A green lamp tells the user below an ionizer bar that power is on. It hangs under a circuit board; distances are downward from the board's underside.

- Board: 1.6 thick, with two 0.9 holes, 2.54 apart, for soldering on top.
- A clear lens, fixed in the bar, starts at 6.3 with an open bore of 4.8 on the lamp's axis.
- Board and lamp slide in sideways over that lens, so nothing may reach 6.3.
- Current up to 20 mA, indoors at 15 to 35 °C.
- 3,000 a year.

A standard 3 mm lamp, bought in, does this job: its light has only to enter a 4.8 mm bore just below it. The body is cast epoxy.

Length is what matters, because the lamp has to pass over the lens. The body ends in a dome 5.2 mm below the board, which leaves 1.1 mm. A longer lamp that reached into the bore would light the lens better, but the board could then no longer slide in.

The flange, 3.8 mm across and 1 mm thick, lies flat on the board and sets this height without a spacer. Two 0.6 mm leads, 2.54 mm apart, pass the holes and stand 1 mm out of the top for soldering.

The model, in build123d:

```python
"""LED. Its flange lies against the underside of the driver board, at z = 0."""

from build123d import *

LED_D = 3
LED_L = 5.2
LED_FLANGE = 3.8
LED_FLANGE_T = 1
LED_PITCH = 2.54
BOARD_T = 1.6
LEAD_OUT = 1
LEAD_D = 0.6
ON_BASE = (Align.CENTER, Align.CENTER, Align.MIN)

with BuildPart() as led:
    with BuildSketch():
        Circle(LED_D / 2)
    extrude(amount=LED_D / 2 - LED_L)
    with Locations((0, 0, LED_D / 2 - LED_L)):
        Sphere(LED_D / 2)
    with Locations((0, 0, -LED_FLANGE_T)):
        Cylinder(LED_FLANGE / 2, LED_FLANGE_T, align=ON_BASE)
    with GridLocations(0, LED_PITCH, 1, 2):
        Cylinder(LEAD_D / 2, BOARD_T + LEAD_OUT, align=ON_BASE)

result = led.part
```
